- Fixed core of a small brushless motor that hangs under a 2 mm plate: it carries stator and bearings. Four per aircraft, 40,000 a year.
- Datum: the face against the plate; depths go down from it, in mm.
- Four M2 screws come through the plate on a 9 circle, at 45° to the arm.
- Two bearings, 2 x 5 x 2.5: the upper flush with the datum, the lower ending at 7.8, where the rotor bears on its inner ring.
- Stator: bore 6.44, from 3.6 to 7.6 deep. Its coils reach up to 2.9 deep.
- The rotor's rim, 17.6 across, turns from 3.3 down.
- Three 1 mm leads climb past on the side toward the aircraft's centre. They leave the coils 3 deep and 5.6 from the axis, and lean away from the axis as they climb.
- Loads: 2.5 N thrust upward and 23 mN·m torque, at up to 45,000 rpm. The coils run hot.

At these speeds the bearings must be in line, and the stator must be concentric with them. I turn the part from 7075-T6 bar, which also leads heat from the coils into the plate; the foot is then milled and tapped, and the whole is anodised.

The tube is 6.4 mm outside, which leaves 0.02 mm a side for glue in the stator. Bearing seats of 5.02 mm leave a wall of 0.69 mm. Between them the bore narrows to 4.2 mm, so each outer ring has a shoulder and the inner rings stay free. A 6.9 mm collar stops the stator at its depth.

The foot is 2.5 mm thick, 0.4 mm clear of the coils. That leaves room for one diameter of thread on the M2 screws. It is a 12.8 mm disc with three lugs out to 16.4 mm. On the inward side it is cut flat at 5.3 mm from the axis, to let the leads rise without touching the rotor.

The part in CadQuery (millimetres):

```python
"""Motor base, drawn at its height in the aircraft: the datum face lies at z = 34.5 (PLATE_Z), and depths run from it toward -z. The rotor's axis is z; +x points outward along the arm."""

import math
import cadquery as cq

PLATE_Z = 34.5
BEARING = (2, 5, 2.5)  # MR52ZZ
TUBE_D, TUBE_Z, SHOULDER_D, FLANGE_Z, BASE_D, BASE_CORE_D, LUG_W = 6.4, 26.7, 6.9, 32, 16.4, 12.8, 4
MOTOR_PCD, LEAD_FLAT = 9, 5.3
BEARING_SEAT = BEARING[1] + 0.02
MOTOR_HOLES = [(MOTOR_PCD / 2 * math.cos(a), MOTOR_PCD / 2 * math.sin(a)) for a in map(math.radians, range(45, 360, 90))]
STATOR_Z = 26.9
STATOR_H = 4


def turned(profile):
    """A solid of revolution about z from its (radius, z) corners."""
    return cq.Workplane("XZ").polyline(profile).close().revolve(360, (0, 0, 0), (0, 1, 0))


BEARING_Z = (TUBE_Z, PLATE_Z - BEARING[2])


def base_flange():
    """The motor's foot: a disc with a lug outward and to each side; the leads rise past a flat at -x, clear of the rotor."""
    thickness = PLATE_Z - FLANGE_Z
    plane = cq.Workplane("XY", origin=(0, 0, FLANGE_Z))
    return (
        plane.circle(BASE_CORE_D / 2).extrude(thickness)
        .union(plane.center(BASE_D / 4, 0).rect(BASE_D / 2 + 2, LUG_W).extrude(thickness))
        .union(plane.rect(LUG_W, BASE_D + 2).extrude(thickness))
        .intersect(plane.circle(BASE_D / 2).extrude(thickness))
        .edges("|Z")
        .filter(lambda e: abs(math.hypot(e.Center().x, e.Center().y) - BASE_CORE_D / 2) < 0.01)
        .fillet(1.6)
        .cut(plane.center(-LEAD_FLAT - BASE_D / 2, 0).rect(BASE_D, 2 * BASE_D).extrude(thickness))
    )


seat, web, lead = BEARING_SEAT / 2, BEARING[1] / 2 - 0.4, 0.15
low, high = BEARING_Z[0] + BEARING[2], BEARING_Z[1]
tube = turned([(0, TUBE_Z), (TUBE_D / 2 - lead, TUBE_Z), (TUBE_D / 2, TUBE_Z + lead), (TUBE_D / 2, STATOR_Z + STATOR_H), (SHOULDER_D / 2, STATOR_Z + STATOR_H), (SHOULDER_D / 2, FLANGE_Z), (0, FLANGE_Z)])
bore = turned([(0, TUBE_Z), (seat + lead, TUBE_Z), (seat, TUBE_Z + lead), (seat, low), (web, low), (web, high), (seat, high), (seat, PLATE_Z - lead), (seat + lead, PLATE_Z), (0, PLATE_Z)])

result = (
    base_flange()
    .union(tube)
    .cut(bore)
    .faces(">Z").workplane(origin=(0, 0, PLATE_Z))
    .pushPoints(MOTOR_HOLES)
    .hole(2, PLATE_Z - FLANGE_Z)
)
```
